A jewelry box's lid has a mirror, steel plates and rivet caps standing on the underside of its board, and a thin lining has to lie flat over all of them. This part fills the space between. The hollow is 286 x 166 mm. From its centre: the glass, 140 x 100 x 2 mm, is in the middle; two plates, 22 wide, 40 from front to rear and 1.5 thick, lie 86.5 mm to each side. Each is held by two screws, whose heads stand 1.65 mm above it and pass through holes in the lining. Three rivet caps, 8 mm across and 1.2 high, are 72.5 mm to the front, at 0 and 16 mm to each side. Two 3 mm rivets at 126.5 mm to each side clamp board, this part and lining together. It is never seen and carries only the lining. The yearly need is 20,000, placed by hand before the glass.

The lining has to run level from the glass onto its surroundings, so this is plain card as thick as the mirror, 2 mm. That also covers the 1.5 mm plates and the 1.2 mm rivet caps. Only the plates' screw heads reach further, 3.15 mm from the board, and the lining has holes for them. Nobody sees it and it bears no load, so anything dearer would be wasted. One stroke of a steel-rule die cuts outline and openings.

It measures 285 x 165 mm, 0.5 mm short of the hollow all round, so it drops in. The mirror's opening is 142 x 102: 1 mm round the glass lets it be set down by hand and keeps the card from pressing on its edge. The plates' openings are 23 x 41 mm. That leaves a web of 4 mm between plate and mirror, enough to hold the sheet together in handling.

The rivet caps get 9 mm holes. The two clamping rivets get only 3.2 mm, so that the card is squeezed with the stack.

The part in FreeCAD (millimetres):

```python
"""Mirror packing. Card as thick as the mirror, which carries the lid's liner over glass, plates and rivets."""

import FreeCAD as App
import Part
from FreeCAD import Vector

SKIN = 0.5
THICK = 9
PANEL = 4
WIDTH = 305
DEPTH = 185
FRONT = -DEPTH / 2
TOWER = 102  # this and the next three lines give the place of the clamping rivets
WALL = TOWER + PANEL
SIDE = WIDTH / 2 - PANEL - 2 * SKIN
LEDGE_X = (WALL + SIDE - SKIN) / 2
MIRROR = (140, 100, 2)
MIRROR_ROOM = 1
RIBBON_RIVETS = [(LEDGE_X, 0), (-LEDGE_X, 0)]
ANCHOR_X = 86.5
ANCHOR_PLATE = (22, 40, 1.5)
TAIL_RIVETS = [(x, FRONT + 20) for x in (-16, 0, 16)]
RIVET_HOLE = 3.2
RIVET_HEAD = 8
RIM = (WIDTH - 2 * SKIN, DEPTH - 2 * SKIN)
LID_ROOM = (RIM[0] - 2 * THICK, RIM[1] - 2 * THICK)


def rounded_plate(length, width, radius, x=0):
    """Plate as thick as the mirror, centred on (x, 0), with rounded corners."""
    plate = Part.makeBox(length, width, MIRROR[2], Vector(x - length / 2, -width / 2, 0))
    corners = [e for e in plate.Edges if abs(e.tangentAt(e.FirstParameter).z) > 0.9]
    return plate.makeFillet(radius, corners)


window = rounded_plate(MIRROR[0] + 2 * MIRROR_ROOM, MIRROR[1] + 2 * MIRROR_ROOM, 1)
anchors = [rounded_plate(ANCHOR_PLATE[0] + 1, ANCHOR_PLATE[1] + 1, 3, x) for x in (-ANCHOR_X, ANCHOR_X)]
tail_rivets = [Part.makeCylinder(RIVET_HEAD / 2 + 0.5, MIRROR[2], Vector(x, y, 0)) for x, y in TAIL_RIVETS]
ribbon_rivets = [Part.makeCylinder(RIVET_HOLE / 2, MIRROR[2], Vector(x, y, 0)) for x, y in RIBBON_RIVETS]

packing = rounded_plate(LID_ROOM[0] - 1, LID_ROOM[1] - 1, 1)
for opening in [window] + anchors + tail_rivets + ribbon_rivets:
    packing = packing.cut(opening)

result = packing
Part.show(result)
```
